Each side of a robot's head has a loudspeaker that visitors could poke. Design the guard in front of it, 400 a year.

It drops into a round recess, 134.6 mm across and 1 mm deep, with a flat ledge from 61 mm radius outward. Three 4 mm magnets are flush in the ledge at 64.5 mm radius. They should hold the guard, so that a technician can lift it off to reach screws behind. It must not stand above the recess.

At least a quarter of the area within 61 mm radius should be open to sound, and a 3 mm rod must not pass. It is seen close up, in a colour to match the head.

The magnets need steel. I use 0.8 mm DC01 sheet, which sits 0.2 mm below the rim before paint. The disc is 134 mm across, 0.3 mm smaller than the recess all round.

Holes of 2.5 mm stop the 3 mm rod, and paint makes them slightly smaller. They lie in 15 rings, 4 mm apart, each with six more holes than the last. With the centre hole that makes 721, or 3,540 mm² open: 30 percent of the perforated area. At least 1.5 mm of steel remains between holes.

The last ring ends at 61.25 mm radius. Beyond it the rim is plain, so the magnets, which begin at 62.5 mm, have whole steel to pull on. A laser cuts holes and outline together, without a punch tool for this pattern. The disc is then painted.

CAD program (CadQuery, mm):

```python
"""Ear grille."""

import math
import cadquery as cq

GRILLE_R = 67
GRILLE_T = 0.8
GRILLE_HOLE = 2.5
GRILLE_PITCH = 4
MAGNET_R = 64.5
ORIGIN = [(0, 0)]


def polar(r, angle):
    return r * math.cos(math.radians(angle)), r * math.sin(math.radians(angle))


def circle_of(r, count=4, start=45, about=(0, 0)):
    return [(about[0] + x, about[1] + y) for x, y in (polar(r, start + 360 * k / count) for k in range(count))]


GRILLE_SECTORS = 6
GRILLE_RINGS = [circle_of(k * GRILLE_PITCH, GRILLE_SECTORS * k, 0) for k in range(1, int((MAGNET_R - 2) / GRILLE_PITCH) + 1)]

spots = sum(GRILLE_RINGS, ORIGIN)

result = (
    cq.Workplane("XY")
    .circle(GRILLE_R)
    .pushPoints(spots)
    .circle(GRILLE_HOLE / 2)
    .extrude(GRILLE_T)
)
```
